- Central body of a hydraulic grab's head. It carries five tine brackets and houses the oil manifold.
- Datum: its axis and lower end. A floor plate closes it at 0; the top flange sits at 607 mm.
- Brackets every 72° from 0°, anticlockwise from above. Each has two 20 mm plates, inner faces 80 mm either side of its middle plane, whose straight feet run the full height, save for notches beside the supply hoses, 150 mm from the axis.
- At each bracket one hose leaves 14° clockwise at height 84, another 14° anticlockwise at 52. Their grommets suit 34 mm holes.
- Two supply hoses leave at height 557, at 180° and 324°, in grommets for 70 mm holes.
- A manifold carrier 266 mm across must pass inside.
- Load: 117 kN hanging, and up to 141 kNm about the top if one tine snags.
- Outdoors, wet and gritty. 20 a year.

The body must be hollow, stiff in every direction and open to a 266 mm carrier. Thick-walled S355 tube, 360 mm outside with a 30 mm wall, gives a 300 mm bore, and is sawn to 607 mm.

The section modulus is 2.37 million mm³, so 141 kNm makes about 60 MPa, and about 80 MPa across the two windows.

A round tube gives flat-footed plates only a line to stand on. Ten seats are therefore milled 150 mm from the axis, each 20 mm wide, from a shoulder 0.5 mm clear of the plate's inner face to where the flat runs out on the round. They go up to 11.5 mm deep and leave just under 20 mm of wall at the thinnest place. They also fix each bracket's position before welding.

The ten 34 mm and two 70 mm holes are drilled or milled to suit the grommets. The small ones sit at two heights, so each hose runs straight out from its own level.

The part in build123d (millimetres):

```python
"""Column. The first bracket, at the brief's 0°, is at -90° here, and all other bearings follow it."""

import math
from build123d import *

TINES = 5
PITCH = 360 / TINES
FRONT = -90  # bearing of the first tine
FIT_UP = 0.5  # to each side of what is slid in and welded
FLANGE_T = 38
COLUMN_D, COLUMN_WALL, HEAD_DEPTH = 360, 30, 645
COLUMN_L, COLUMN_BORE = HEAD_DEPTH - FLANGE_T, COLUMN_D - 2 * COLUMN_WALL
CHEEK_SEAT = 150  # from the centre line to the flats that are milled for the cheeks to stand on
WINDOW_D, WINDOW_DROP, WINDOW_BEARINGS = 70, 88, (90, 234)
CARRIER_T = 12
CHEEK_IN, CHEEK_T = 80, 20
BRANCH_LEVELS, BRANCH_SPLAYS = (72, 40), (-14, 14)  # closing chamber above, opening chamber below; a tine's ports lie to each side of it
GROMMET_HOLE = 34


def way(angle):
    return Vector(math.cos(math.radians(angle)), math.sin(math.radians(angle)))


BEARINGS = [FRONT + k * PITCH for k in range(TINES)]
BRANCHES = [(b + splay, level) for b in BEARINGS for splay, level in zip(BRANCH_SPLAYS, BRANCH_LEVELS)]


def radial(bearing, radius, z=0):
    """A plane that faces outward from the Z axis."""
    return Plane(way(bearing) * radius + Vector(0, 0, z), x_dir=(0, 0, 1), z_dir=way(bearing))


def ring(outside, inside, length, start=0):
    with BuildPart() as piece:
        with BuildSketch(Plane.XY.offset(start)):
            Circle(outside / 2)
            Circle(inside / 2, mode=Mode.SUBTRACT)
        extrude(amount=length)
    return piece.part


with BuildPart() as column:
    add(ring(COLUMN_D, COLUMN_BORE, COLUMN_L))
    with BuildSketch(), PolarLocations(CHEEK_SEAT, TINES, FRONT):
        with Locations([(0, side * (CHEEK_IN + CHEEK_T / 2)) for side in (1, -1)]):
            Rectangle(COLUMN_WALL, CHEEK_T + 2 * FIT_UP, align=(Align.MIN, Align.CENTER))
    extrude(amount=COLUMN_L, mode=Mode.SUBTRACT)
    with BuildSketch(*[radial(b, COLUMN_D / 2, HEAD_DEPTH - WINDOW_DROP) for b in WINDOW_BEARINGS]):
        Circle(WINDOW_D / 2)
    extrude(amount=-2 * COLUMN_WALL, mode=Mode.SUBTRACT)
    with Locations([radial(b, COLUMN_D / 2, CARRIER_T + level) for b, level in BRANCHES]):  # for the hoses' grommets
        Hole(GROMMET_HOLE / 2, 2 * COLUMN_WALL)

result = column.part
```
